In a pallet truck's lift, a crank turns the rise of the forks into the push of a rod. It works in a slot and turns through 32° at every lift.

- Datum: the pivot pin. A hanging link is pinned 225 mm away. The rod is pinned 62 mm away, at 74° to the link's direction.
- All three pins are 25 mm in diameter, and each is held in two plates that stand 57.1 mm apart. The crank runs between them.
- Worst loads: 36 kN at the rod, about 9 kN at the link and 38 kN at the pivot.
- The joints are greased from the crank's outer edge. Keep the pressure on plain bearings below 35 MPa.
- Indoor dust; 400 a year.

Bearing pressure sets the width. Bronze bushes 25 mm long with their flanges, one from each side, share the pivot's 38 kN: 38,000 / (2 × 25 × 25) = 30 MPa. Plate of 38 mm would leave about 18.6 mm for each bush, and 41 MPa. The crank is therefore cut from 50.8 mm S355 plate. It leaves room for the bushes' flanges between the supporting plates.

The outline is a belt round the three eyes, with radii of 24, 21 and 22 mm. It fills the angle between the arms, so bending stays low. At the rod's eye, 8 mm of steel remains on each side of the 28 mm bore: 36,000 / (2 × 8 × 50.8) = 44 MPa.

The bores are finished by milling after the plate is cut. A 6 mm threaded hole runs from the rim into each bore and opens between its two bushes, where the grease is wanted.

The model, in build123d:

```python
"""Crank."""

import math
from build123d import *

T508 = 50.8
LINK_PIN_D = 25
BUSH_WALL = 1.5
LINK_BUSH_OD = LINK_PIN_D + 2 * BUSH_WALL
NIPPLE_D = 6
CRANK_LONG = 225
CRANK_SHORT = 62
CRANK_ANGLE = 74


def sin(a):
    return math.sin(math.radians(a))


def cos(a):
    return math.cos(math.radians(a))


def polar(r, a):
    return Vector(r * cos(a), r * sin(a))


def heading(a, b):
    return math.degrees(math.atan2(b.Y - a.Y, b.X - a.X))


def up(z):
    return Plane.XY.offset(z)


def facing(at, way):
    """An upright plane through a point in plan; its y is the height."""
    return Plane((at[0], at[1], 0), x_dir=polar(1, way + 90), z_dir=polar(1, way))


def on(plane, spots):
    return [Location(plane) * Pos(x, y) for x, y in spots]


CRANK_EYES = [(Vector(), 24, 165), (Vector(CRANK_LONG, 0), 21, 60), (polar(CRANK_SHORT, CRANK_ANGLE), 22, 100)]


def belt(*circles):
    """The outline that a belt takes round circles (x, y, r), given anticlockwise."""
    centres, radii, count = [Vector(c[:2]) for c in circles], [c[2] for c in circles], len(circles)
    ways = [heading(centres[k - 1], centres[k]) - math.degrees(math.acos((radii[k - 1] - radii[k]) / (centres[k] - centres[k - 1]).length)) for k in range(count)]
    edges = []
    for k, (centre, r) in enumerate(zip(centres, radii)):
        come, go = ways[k], ways[(k + 1) % count]
        edges.append(Edge.make_line(centres[k - 1] + polar(radii[k - 1], come), centre + polar(r, come)))
        edges.append(Edge.make_three_point_arc(*[centre + polar(r, a) for a in (come, come + (go - come) % 360 / 2, go)]))
    return Face(Wire(edges))


def pad(sketch, z0, z1, plane=Plane.XY, mode=Mode.ADD):
    """Extrudes a sketch between two heights over a plane."""
    extrude(Location(plane.offset(z0)) * sketch, amount=z1 - z0, dir=plane.z_dir, mode=mode)


def drill(d, spots, plane, depth, above=0.5):
    """Holes down from a plane."""
    with Locations(*[place * Pos(0, 0, above) for place in on(plane, spots)]):
        Cylinder(d / 2, depth + above, align=(Align.CENTER, Align.CENTER, Align.MAX), mode=Mode.SUBTRACT)


def nipple_seats(eyes):
    return [facing(tuple(centre + polar(r, way)), way) for centre, r, way in eyes]


def bush_seats(eyes, half):
    """A seat through each eye, and a nipple's thread that opens between its two bushes."""
    for (centre, r, _), seat in zip(eyes, nipple_seats(eyes)):
        drill(LINK_BUSH_OD, [(centre.X, centre.Y)], up(half), 2 * half + 1)
        drill(NIPPLE_D, [(0, 0)], seat, r)


with BuildPart() as p:
    pad(belt(*[(centre.X, centre.Y, r) for centre, r, _ in CRANK_EYES]), -T508 / 2, T508 / 2)
    bush_seats(CRANK_EYES, T508 / 2)

result = p.part
```
